In a hydraulic rotator's motor, fourteen 22 mm balls on a 140 mm circle press up against a standing cam with up to 8.7 kN each, and it must move them 12.5 mm six times a turn to give 1,250 N m. Taking the plane of the bearing's rollers on its back as zero, a roller cage of 120 x 155 mm runs on top under 133 kN; the shaft offers a hexagon 88.1 mm across flats, with its corners turned to 95.5 mm, from -5 to 7.1 mm and a 100 mm journal above that; and a ring nut of 110 mm, 15.5 mm high, carries the cam from -8 mm downward and is locked to it by two 6 mm pins at radius 53.5, which sit in two of the nut's four notches. The room round it is 161 mm across, and our grinders do only round and flat work. The valve on the shaft is timed for a crest of the cam at each corner of the hexagon.

Ball track, bearing race and drive share one piece, so it needs a hard skin on a tough core: 16MnCr5, turned from bar, milled and case-hardened. The track cannot be ground here. It is milled with the hexagon in one set-up and polished after hardening. The groove has a radius of 11.5 mm for balls of 11, and is 3.5 mm deep. The crests are widened a little to lower the contact stress there.

The track sits on a rib 19 mm wide, and the nut fits inside that rib. To make room for it, the 15 mm plate with the hexagon stands 7 mm up inside a hub. The hub is ground to centre on the 100 mm journal, and its outside, 119.8 mm, guides the roller cage.

The hexagon's corners have a 12.5 mm radius. Six holes for the lock pins give the nut many places to stop.

The model, in FreeCAD:

```python
"""Cam ring."""

import math
import FreeCAD as App
import Part
from FreeCAD import Vector

EDGE, BREAK = 1.0, 0.5  # chamfers on outer edges, and on holes and pilots
LOBES = 6
STROKE = 12.5
TRACK_R = 70
BALL_D = 22
CREST_EASE = 0.1  # a second harmonic widens the crests of the balls' path to R36: 8.7 kN a ball at 250 bar press with 3.0 GPa at most
CAM_T, RIB_W, VALLEY_T, RIB_FILLET = 15, 19, 12.5, 0.8
CAM_STEP = 7  # the plate with the hexagon stands this far up in the hub, which leaves room for the ring nut inside the rib
CAM_SEAT = CAM_STEP - CAM_T
GROOVE_R, GROOVE_DEPTH = 11.5, 3.5  # the contact stays inside the groove with a ball 0.2 off its middle
CAM_D = 2 * TRACK_R + RIB_W
CAM_HUB_D, CAM_HUB_H = 119.8, 17  # centres the cam on the journal, guides the roller cage, and keeps the race from dishing
HEX_AF = 88.2
HEX_FILLET = 12.5
HEX_ROOT = 0.5
BALL_MID = -(VALLEY_T + BALL_D / 2 + STROKE / 2)
CAM_H = VALLEY_T + STROKE + GROOVE_DEPTH
LOCK_R = 53.5
LOCK_PIN_D = 6
LOCK_PIN_DEPTH = 8
LOCK_ANGLES = [(k + 0.5) * 360 / LOBES for k in range(LOBES)]  # two opposite holes of the cam meet two notches every 30 degrees
JOURNAL_D = 100


def around(r, angle, z=0.0, side=0.0):
    """A point r out at that angle, moved anticlockwise by side."""
    return App.Rotation(Vector(0, 0, 1), angle).multVec(Vector(r, side, z))


def circle_of(r, angles, z, down=False):
    """Places on a bolt circle, on a face that looks up or down."""
    return [App.Placement(around(r, angle, z), App.Rotation(Vector(1, 0, 0), 180 * down)) for angle in angles]


def half_section(*outline):
    """Half the section of a turned piece, from (radius, height) corners; a third number rounds that corner, which must be square and not the last."""
    points = [Vector(corner[0], 0, corner[1]) for corner in outline]
    edges, start = [], points[-1]
    for k, corner in enumerate(outline):
        point = points[k]
        if len(corner) == 3:
            radius = corner[2]
            back = (points[k - 1] - point).normalize() * radius
            ahead = (points[k + 1] - point).normalize() * radius
            middle = point + (back + ahead) * (1 - math.sqrt(0.5))
            edges.append(Part.LineSegment(start, point + back).toShape())
            edges.append(Part.Arc(point + back, middle, point + ahead).toShape())
            start = point + ahead
        else:
            edges.append(Part.LineSegment(start, point).toShape())
            start = point
    return Part.Face(Part.Wire(edges))


def point_of(d):
    """Length of a 118 degree drill point."""
    return d / 2 / math.tan(math.radians(59))


def bore(d, depth, sink=BREAK):
    """The cutter of a hole down from the origin, with a chamfer at its mouth and a drill point."""
    r = d / 2
    section = half_section((0, 0), (r + sink, 0), (r, -sink), (r, -depth), (0, -depth - point_of(d)))
    return section.revolve(Vector(0, 0, 0), Vector(0, 0, 1), 360)


def ball_height(angle):
    """A ball's centre from the cam's back; a crest lies at 0 degrees, so that each corner of the hexagon has one beside it."""
    phase = math.radians(LOBES * angle)
    return BALL_MID - STROKE / 2 * (math.cos(phase) + CREST_EASE * (1 - math.cos(2 * phase)))


def track_plane(angle):
    """Square to the balls' path: x outward, y into the cam."""
    phase = math.radians(LOBES * angle)
    slope = STROKE / 2 * LOBES * (math.sin(phase) - 2 * CREST_EASE * math.sin(2 * phase)) / TRACK_R
    turn = App.Rotation(around(1, angle), around(0, angle, 1, -slope), around(0, angle, -slope, -1), "ZXY")
    return App.Placement(around(TRACK_R, angle, ball_height(angle)), turn)


def cam_lobe():
    """The room that the balls and pistons sweep from one crest to the next."""
    steps, land = 30, BALL_D / 2 - GROOVE_DEPTH
    half, wide = math.sqrt(GROOVE_R ** 2 - (GROOVE_R - GROOVE_DEPTH) ** 2), RIB_W / 2 + EDGE
    outline = [(half, land), (wide, land), (wide, -STROKE / 2), (-wide, -STROKE / 2), (-wide, land), (-half, land)]
    sections = []
    for k in range(steps + 1):
        plane = track_plane(k / steps * 360 / LOBES)
        corners = [plane.multVec(Vector(x, y, 0)) for x, y in outline]
        groove = Part.Arc(corners[-1], plane.multVec(Vector(0, BALL_D / 2, 0)), corners[0]).toShape()
        sections.append(Part.Wire(Part.makePolygon(corners).Edges + [groove]))
    return Part.makeLoft(sections, True, False, False, 8)


outer, rib, hub, pilot = CAM_D / 2, TRACK_R - RIB_W / 2, CAM_HUB_D / 2, JOURNAL_D / 2
lobe = cam_lobe()
cam = half_section(
    (0, CAM_STEP), (pilot, CAM_STEP, HEX_ROOT), (pilot, CAM_HUB_H - BREAK), (pilot + BREAK, CAM_HUB_H), (hub - BREAK, CAM_HUB_H), (hub, CAM_HUB_H - BREAK), (hub, 0, RIB_FILLET),
    (outer - BREAK, 0), (outer, -BREAK), (outer, -CAM_H - EDGE), (rib, -CAM_H - EDGE), (rib, CAM_SEAT, RIB_FILLET), (0, CAM_SEAT)).revolve(Vector(0, 0, 0), Vector(0, 0, 1), 360)
cam = cam.cut([lobe.rotated(Vector(0, 0, 0), Vector(0, 0, 1), k * 360 / LOBES) for k in range(LOBES)])

hex_r = HEX_AF / 2 / math.cos(math.pi / LOBES)
corners = [around(hex_r, k * 360 / LOBES, CAM_STEP) for k in range(LOBES)]
hexagon = Part.Face(Part.makePolygon(corners + corners[:1])).extrude(Vector(0, 0, -CAM_T))
hexagon = hexagon.makeFillet(HEX_FILLET, [edge for edge in hexagon.Edges if edge.BoundBox.ZLength > CAM_T / 2])
cam = cam.cut(hexagon)
# the hexagon's upper edges are short, unlike the circle around them
cam = cam.makeChamfer(BREAK, [edge for edge in cam.Edges if abs(edge.CenterOfMass.z - CAM_STEP) < 0.01 and edge.Length < pilot])

lock_hole = bore(LOCK_PIN_D, LOCK_PIN_DEPTH)
cam = cam.cut([lock_hole.transformed(place.toMatrix()) for place in circle_of(LOCK_R, LOCK_ANGLES, CAM_SEAT, down=True)])

result = cam
Part.show(result)
```
